Two battery packs, each 120 × 216 × 65 mm and 3.2 kg, stand side by side in a drone, their centres 124 mm apart. They need a holder on the flat lower deck that locates them, lets them be lifted straight out, and keeps them in place during a 3 g landing.

From the holder's centre, the deck has M3 clearance holes at ±62 mm across and −98, 0 and +98 mm along. Two screw heads, 7.6 mm wide and 2.2 mm high, stand up from the deck at ±100 mm across and −84 mm along, minus being towards the front. The packs rest on foam strips 8 mm thick. A strap of 25 × 1.5 mm runs lengthwise under the middle of each pack and over its top. There is 265 mm of width, and a circuit board begins 114 mm behind the centre. 200 a year.

The packs press down with up to 6.4 × 9.81 × 3 = 188 N, spread over a deck that supports the floor everywhere. The holder therefore only has to locate them, and thin sheet is enough: 1 mm 5052, laser cut and bent, with no tooling.

It is a shallow box, 247 × 219 mm, which gives the packs 1 mm of play lengthwise. Its walls are 30 mm high, enough to stop them sliding while leaving most of each pack free to grip. The walls stop short of the corners, so the four bends never meet.

Each end wall has a slot of 27 × 2.5 mm in line with each pack, just below the pack's underside, so the strap runs between the foam strips. Six clinch nuts in the floor take the deck screws from below. Two 10 mm holes clear the screw heads. Five windows in the floor save weight where neither foam nor nuts need it.

The model, in FreeCAD:

```python
"""Battery tray."""

import FreeCAD as App
import Part
from FreeCAD import Vector

TURRET_Y = -100
CLINCH = {3: (4.2, 6.3, 1.5), 4: (5.4, 7.9, 2)}  # clinch nuts: hole, body, height
CLINCH_HOLE = CLINCH[3][0]
DECK_Z = 352
DECK_T = 2
FLOOR_Z = DECK_Z + DECK_T
WALL_T = 1
WALL_R = 1
PACK, PACK_X, PACK_Y = (120, 216, 65), 62, 44
TRAY_T, TRAY_R, TRAY_H, CUSHION = WALL_T, WALL_R, 30, (40, 190, 8)
TRAY_W, TRAY_L = 2 * PACK_X + PACK[0] + 2 * TRAY_T + 1, PACK[1] + 2 * TRAY_T + 1
TRAY_SCREWS = [(x, y) for x in (-PACK_X, PACK_X) for y in (-98, 0, 98)]
TRAY_WINDOWS = [(x, y, 22, 74) for x in (-PACK_X, PACK_X) for y in (-49, 49)] + [(0, 0, 12, 190)]
STRAP_W, STRAP_T = 25, 1.5
PACK_Z = FLOOR_Z + TRAY_T + CUSHION[2]
DAMPERS = [(x, y) for x in (-100, 100) for y in (-60, 60)]


def rounded(x, y, width, length, r, height):
    """A block centred on (x, y, 0) with its upright edges rounded."""
    box = Part.makeBox(width, length, height, Vector(x - width / 2, y - length / 2, -height / 2))
    return box.makeFillet(r, [e for e in box.Edges if abs(e.CenterOfMass.z) < 1e-3])


def trough(width, length, bottom, top, r):
    """A block along y with its two long bottom edges rounded."""
    box = Part.makeBox(width, length, top - bottom, Vector(-width / 2, -length / 2, bottom))
    edges = [e for e in box.Edges if abs(e.CenterOfMass.z - bottom) < 1e-3 and abs(e.CenterOfMass.y) < 1e-3]
    return box.makeFillet(r, edges)


def channel(width, length, leg, t, r):
    """A sheet along y with both edges folded up."""
    return trough(width, length, 0, leg, r + t).cut(trough(width - 2 * t, length, t, leg, r))


STRAP_SLOT = (STRAP_W + 2, STRAP_T + 1, PACK_Z - FLOOR_Z - STRAP_T / 2)  # width, height, above the floor


def make_battery_tray():
    fold = TRAY_T + TRAY_R
    sides = channel(TRAY_W, TRAY_L - 2 * (fold + 1), TRAY_H, TRAY_T, TRAY_R)
    ends = channel(TRAY_L, TRAY_W - 2 * (fold + 1), TRAY_H, TRAY_T, TRAY_R)
    tray = sides.fuse(ends.rotated(Vector(0, 0, 0), Vector(0, 0, 1), 90)).removeSplitter()

    cuts = [rounded(x, y, width, length, 5, 4 * TRAY_T) for x, y, width, length in TRAY_WINDOWS]
    for x, y in TRAY_SCREWS:
        cuts.append(Part.makeCylinder(CLINCH_HOLE / 2, 4 * TRAY_T, Vector(x, y, -2 * TRAY_T)))
    for x, y in tray_reliefs():
        cuts.append(Part.makeCylinder(5, 4 * TRAY_T, Vector(x, y, -2 * TRAY_T)))
    for x in (-PACK_X, PACK_X):
        slot = rounded(x, STRAP_SLOT[2], STRAP_SLOT[0], STRAP_SLOT[1], 0.5, 2 * TRAY_L)
        cuts.append(slot.rotated(Vector(0, 0, 0), Vector(1, 0, 0), 90))
    return tray.cut(cuts).removeSplitter()


def tray_reliefs():
    """Room for the two screw heads on the deck, which hold the rear dampers of a camera turret under it."""
    return [(x, y + TURRET_Y - PACK_Y) for x, y in DAMPERS if y > 0]


result = make_battery_tray()
Part.show(result)
```
